Pallets stop against the front of a stacker's carriage. Behind that front are two square beams; through it pass two forks. Design the plate that covers it and helps to hold the forks.

Heights are from the floor with the forks down, widths from the centre line, near side negative.
- Beams: 90 to 191.6 mm and 370 to 471.6 mm high, 658 mm long.
- Forks: centred at ±195, 180 wide, top at 90, outer corners rounded 26, flanges down to 17. Each pulls down on the plate with up to 48 kN.
- Camera behind the plate: centre 285 high, 90 x 30 mm, M5 screws at ±52.
- Junction box behind: at -122, M5 screws at 223 and 347 high.
- Pallet switch, M12 x 1: at 150, 122 high.
- A scanner looks out below 100 mm, within 60 mm of the centre.

We build 150 a year.

The forks set the outline. A plate that ended above them would hold each fork only by its top, so this one reaches down both sides of each fork to 25 mm above the floor. The notches leave 0.5 mm beside the flanges, close enough for a weld along the sides and top. If the flanges alone carried the 48 kN, the plate would see 48,000 / (2 x 65 x 4.76) = 78 MPa in shear.

It is 4.76 mm S355, laser cut and flat, 642 mm wide, with its top edge 452 mm above the floor. That covers most of both beams and leaves the upper one showing at its top, and both at their ends, for the welds.

Between the forks the lower edge rises to 105 mm over a width of 138, which keeps the scanner's view open.

A window of 78 x 22 mm serves the camera and is smaller than its case, so the plate shields the rim. The M5 and M12 x 1 holes are tapped in the plate, since nuts would stand out toward the pallet.

CAD program (CadQuery, mm):

```python
"""Face plate."""

import cadquery as cq

T5 = 4.76
T8 = 7.94
PULLEY_Y = -122
CARRIAGE_D = 101.6
CARRIAGE_Y = 380
POST_W = 50.8
FORK_Y = 195
FORK_TOP = 90
FORK_W = 180
FORK_R = 18
CROSS_BEAM_Z, CROSS_BEAM_Y = (FORK_TOP, 370), CARRIAGE_Y - POST_W
HEEL_LOW = 25
FACE_Y, FACE_LOW, FACE_NOTCH_PLAY = CROSS_BEAM_Y - 8, FORK_TOP + 15, 0.5
SENSOR_Z = 285
JUNCTION_Y = PULLEY_Y
PALLET_SWITCH_Y = 150
PALLET_SWITCH_Z = 122
JUNCTION = (110, 90, 60)
CAMERA = (90, 30, 28)
EAR = 7


def ears(size):
    """The two screws of a boxed unit."""
    x = size[0] / 2 + EAR
    return [(-x, 0), (x, 0)]


face_top = CROSS_BEAM_Z[1] + CARRIAGE_D - 20
heel_in = 2 * FORK_Y - FACE_Y

outline = (
    cq.Workplane("XY")
    .polyline([
        (-FACE_Y, HEEL_LOW),
        (-heel_in, HEEL_LOW),
        (-heel_in, FACE_LOW),
        (heel_in, FACE_LOW),
        (heel_in, HEEL_LOW),
        (FACE_Y, HEEL_LOW),
        (FACE_Y, face_top),
        (-FACE_Y, face_top),
    ])
    .close()
    .extrude(T5)
    .edges("|Z")
    .fillet(6)
)

notches = (
    cq.Workplane("XY")
    .pushPoints([(-FORK_Y, 0), (FORK_Y, 0)])
    .rect(FORK_W + 2 * FACE_NOTCH_PLAY, 2 * FORK_TOP)
    .extrude(T5)
    .edges("|Z")
    .fillet(FORK_R + T8)
)

window = (
    cq.Workplane("XY", origin=(0, SENSOR_Z, 0))
    .rect(CAMERA[0] - 12, CAMERA[1] - 8)
    .extrude(T5)
    .edges("|Z")
    .fillet(6)
)

face = outline.cut(notches).cut(window)
face = (
    face.copyWorkplane(cq.Workplane("XY", origin=(0, SENSOR_Z, T5)))
    .pushPoints(ears(CAMERA))
    .hole(5)
)
face = (
    face.copyWorkplane(cq.Workplane("XY", origin=(JUNCTION_Y, SENSOR_Z, T5)))
    .transformed(rotate=(0, 0, 90))
    .pushPoints(ears(JUNCTION))
    .hole(5)
)
face = (
    face.copyWorkplane(cq.Workplane("XY", origin=(0, 0, T5)))
    .pushPoints([(PALLET_SWITCH_Y, PALLET_SWITCH_Z)])
    .hole(12)
)

result = face
```
